This lid closes a robotic mower's electronics tub against hosing (IPX6) and carries a 265 g LiDAR, its plug hanging to z 68, on a bracket, whose four screws stand at (228, ±46) and (286, ±46), foot at z 74; x runs rearward from the bumper's tip, y from the centre line, z from the top of the tub's wall. That wall is 2.4 mm thick, its middle line has corners at (113.5, ±131), (146, ±158.5), (520, ±158.5), (565, ±129.5), (670, ±129.5) and (695.5, ±104), and screw bosses end at z 3 at (103.5, ±28), (103.5, ±88), (180, ±168.5), (303, ±168.5), (370, ±168.5), (440, ±168.5), (510, ±168.5), (572, ±139.5), (650, ±139.5) and (705.5, ±62). Inside, leads rise to z 45, and the cutting deck with its lift, at the highest cut and pushed up by a bump, to z 67 between x 374 and 541 and up to 63 mm from the centre line. A sensor board at x 592 to 608 rises to z 49 and reads a magnet in the stop button's stem, which moves just behind x 613.7; 20,000 a year.

Sealing a line this long with screws in plastic bosses needs a stiff rim and a soft seal. The lid is injection moulded in PP-GF30, and its rim has a 5 mm groove for a 4 mm silicone cord, which the tub's wall squeezes to 3 mm. The groove's sides reach 4 mm down past the wall's top and shield the cord from a direct jet. Twenty-eight pairs of nibs, 3.4 mm apart, hold the cord while the lid is turned over.

A dome with a 3 mm top gives the leads and the deck's lift their room, with 1 mm to spare over the lift at z 67, and brings the LiDAR's seat up to height. Two ribs across its underside stiffen it near the bracket. If the lift runs 1.5 mm past the highest cut to its end stop while a bump holds the deck fully up, the guide eye of the lift's yoke, at (500, 0), rises to z 68.5 and would press 0.5 mm into a flat top, whose underside is at z 68. So the top steps up by 1.5 mm over the eye: a pocket 16 mm wide, with its roof at z 69.5, leaves the eye 1 mm and keeps the wall 3 mm thick. The deck itself then reaches z 67.5 and passes 0.5 mm under the flat part.

Over the sensor board a small turret rises to z 55. Its rear wall ends at x 612, so the magnet's stem passes nearly 2 mm behind it and works through the plastic, without a hole. A 12 mm hole takes a pressure vent, so that cooling after a hot day does not suck water past the seal. A channel in the top gives the LiDAR's plug its room.

The model, in build123d:

```python
"""Lid. z counts from the lawn here: the top of the tub's wall, the brief's z 0, is at 185."""

import math
from build123d import *

DRAFT = math.tan(math.radians(1))
WALL = 3
WALL_TOP = 185
LID_Z = 188
LID_TOP = 256
SEAL_LINE = [(113.5, 131, 15), (146, 158.5, 20), (520, 158.5, 25), (565, 129.5, 25), (670, 129.5, 15), (695.5, 104, 15)]
LID_SCREWS = [(103.5, 28), (103.5, 88), (180, 168.5), (303, 168.5), (370, 168.5), (440, 168.5), (510, 168.5), (572, 139.5), (650, 139.5), (705.5, 62)]
DOME_FOOT = [(120, 125, 12), (149, 152, 16), (518, 152, 20), (562, 123, 20), (640, 123, 15)]
DOME_TOP = [(178, 80, 12), (197, 100, 16), (500, 100, 20), (530, 86, 20), (556, 86, 15)]
TURRET, LID_CHANNEL, SEAL_NIBS = (566, 612, 22, 240), (249, 268, 251), 28  # over the stop button's sensors: x, x, half width, top; under the LiDAR's plug: x, x, floor
VENT_D = 12
VENT_AT = (345, 65)
EYE_AT, EYE_POCKET = (500, 0), (16, 1.5)  # the guide eye of the lift's yoke, and the pocket over it: width and depth
BRACKET_SCREWS = [(228, 46), (286, 46)]
BIG = (3.9, 3.2, 4.4, 9)


def both(half):
    """A list of (x, y, ...) on the right side, and the same on the left: a closed outline, or places in pairs."""
    return [*half, *((p[0], -p[1], *p[2:]) for p in reversed(half) if p[1])]


def oblong(x0, x1, y0, y1, r=0):
    return [(x0, y0, r), (x1, y0, r), (x1, y1, r), (x0, y1, r)]


def outline(corners, z=0, inset=0):
    """A closed wire at height z through corners (x, y, radius), drawn in by inset: one size, or one for the side after each corner."""
    points = [Vector(c[0], c[1], z) for c in corners]
    insets = inset if isinstance(inset, list) else [inset] * len(points)
    way = math.copysign(1, sum(a.cross(b).Z for a, b in zip(points, points[1:] + points[:1])))
    bends = []
    for k, (p, corner) in enumerate(zip(points, corners)):
        u, v = (p - points[k - 1]).normalized(), (points[(k + 1) % len(points)] - p).normalized()
        p, turn = p + (v * insets[k - 1] - u * insets[k]) * (way / u.cross(v).Z), math.atan2(u.cross(v).Z, u.dot(v))
        r = max(corner[2] - min(insets[k - 1], insets[k]) * math.copysign(1, turn * way), 0.3) if len(corner) > 2 and corner[2] else 0
        leg = r * math.tan(abs(turn) / 2)
        bends.append((p - u * leg, p + (v - u).normalized() * (r / math.cos(turn / 2) - r), p + v * leg) if r else (p,))
    edges = []
    for bend, following in zip(bends, bends[1:] + bends[:1]):
        edges += [Edge.make_three_point_arc(*bend)] if len(bend) > 1 else []
        edges.append(Edge.make_line(bend[-1], following[0]))
    return Wire(edges)


def stack(corners, *levels):
    """A solid through the outline at each level (z, inset)."""
    return Solid.make_loft([outline(corners, *level) for level in levels], ruled=True)


def lofted(*levels):
    """A solid through outlines (corners, z, inset) that have as many corners each."""
    return Solid.make_loft([outline(*level) for level in levels], ruled=True)


def drafted(corners, wide, narrow, inset=0, draft=DRAFT):
    """The outline at height wide, tapering by its draft toward height narrow."""
    return stack(corners, (wide, inset), (narrow, inset + draft * abs(narrow - wide)))


def turned(profile, x=0, y=0):
    """A profile (r, z, radius of the corner) revolved about the upright through x, y."""
    return Solid.revolve(Face(outline(profile)).rotate(Axis.X, 90), 360, Axis.Z).translate((x, y, 0))


def peg(x, y, z0, z1, d0, d1=None):
    """An upright cylinder, or a cone from diameter d0 at z0 to d1 at z1."""
    return turned([(0, z0), (d0 / 2, z0), ((d1 or d0) / 2, z1), (0, z1)], x, y)


def boss(x, y, root, tip, d):
    """A drafted peg that is d across at its tip."""
    return peg(x, y, root, tip, d + 2 * DRAFT * abs(tip - root), d)


def rib(a, b, root, tip, t):
    """A drafted rib from a to b that is t thick at its tip."""
    side = Vector(a[1] - b[1], b[0] - a[0]).normalized() * (t / 2)
    corners = [(p[0] + s * side.X, p[1] + s * side.Y) for p, s in ((a, 1), (b, 1), (b, -1), (a, -1))]
    return stack(corners, (tip, 0), (root, -0.7 * DRAFT * abs(tip - root)))


def across(profile, y0, y1):
    """A profile (x, z, radius) extruded from y0 to y1."""
    return Solid.extrude(Face(outline(profile)).rotate(Axis.X, 90).translate((0, y0, 0)), (0, y1 - y0, 0))


def cut(solids):
    """Takes solids out of the piece that is being built."""
    add(solids, mode=Mode.SUBTRACT, clean=False)


def join(solids):
    """Adds solids to the piece that is being built."""
    add(solids, clean=False)


def pilot(x, y, mouth, end, size):
    """The cored hole for a thread-forming screw, with its lead-in."""
    way, r, taper = math.copysign(1, end - mouth), size[1] / 2, 0.35 * DRAFT * abs(end - mouth)
    return turned([(0, mouth - way), (r + 0.4, mouth - way), (r + 0.4, mouth), (r + taper, mouth + 0.5 * way), (r - taper, end), (0, end)], x, y)


def seal_nibs():
    """Pairs of ribs in the lid's groove, 3.4 apart, that pinch the seal's cord."""
    line = outline(both(SEAL_LINE))
    nib = across([(1.7, LID_Z + 0.5), (1.75, WALL_TOP - 1), (3, WALL_TOP - 3.5), (3.4, LID_Z + 0.5)], -0.8, 0.8)
    places = [Plane(origin=line.position_at(t), x_dir=line.tangent_at(t), z_dir=(0, 0, 1)).location for t in ((k + 0.5) / SEAL_NIBS for k in range(SEAL_NIBS))]
    return [place * Rot(0, 0, turn) * nib for place in places for turn in (90, -90)]


seal, foot, top = both(SEAL_LINE), both(DOME_FOOT), both(DOME_TOP)
turret, channel = oblong(TURRET[0], TURRET[1], -TURRET[2], TURRET[2], 3), oblong(*LID_CHANNEL[:2], -11, 130, 3)
with BuildPart() as lid:
    join(stack(seal, (WALL_TOP - 4, -4.45), (LID_Z, -4.6), (LID_Z + WALL, -4.5)))
    join([drafted(oblong(x - 7, x + 7, y - 7, y + 7, 1.5), LID_Z, LID_Z + WALL) for x, y in both(LID_SCREWS)])
    join([lofted((foot, LID_Z + WALL - 0.5), (top, LID_TOP)), drafted(turret, 205, TURRET[3])])
    join([boss(x, y, LID_TOP - 1, LID_TOP + 3, BIG[3]) for x, y in both(BRACKET_SCREWS)])
    join(boss(*EYE_AT, LID_TOP - 1, LID_TOP + EYE_POCKET[1], EYE_POCKET[0] + 2 * WALL))  # keeps the wall's thickness over the pocket
    cut(stack(seal, (WALL_TOP - 5, -2.7), (LID_Z, -2.5)).cut(stack(seal, (WALL_TOP - 6, 2.7), (LID_Z + 1, 2.5))))
    cut(stack(seal, (WALL_TOP - 5, 4.4), (LID_Z, 4.6)))
    cut([lofted((foot, LID_Z - 0.5, 2.4), (top, LID_TOP - WALL, 0.6)), drafted(turret, 200, TURRET[3] - WALL, 2.4)])
    join([boss(x, y, LID_TOP - 1, LID_TOP - 11, BIG[3]) for x, y in both(BRACKET_SCREWS)] + [rib((x, -97), (x, 97), LID_TOP - 1, LID_TOP - 10, 1.6) for x in (202, 320)])
    join([drafted(channel, LID_TOP - 1, LID_CHANNEL[2] - WALL, -WALL) & lofted((foot, LID_Z + 1, 1), (top, LID_TOP - 0.5, 0.6)), *seal_nibs()])
    cut([pilot(x, y, LID_TOP + 3, LID_TOP - 9, BIG) for x, y in both(BRACKET_SCREWS)] + [peg(x, y, LID_Z - 1, LID_Z + 4, BIG[2]) for x, y in both(LID_SCREWS)])
    cut([drafted(channel, LID_TOP + 1, LID_CHANNEL[2]), peg(*VENT_AT, LID_TOP - 4, LID_TOP + 1, VENT_D)])
    cut(boss(*EYE_AT, LID_TOP - WALL - 1, LID_TOP - WALL + EYE_POCKET[1], EYE_POCKET[0]))

result = lid.part
```
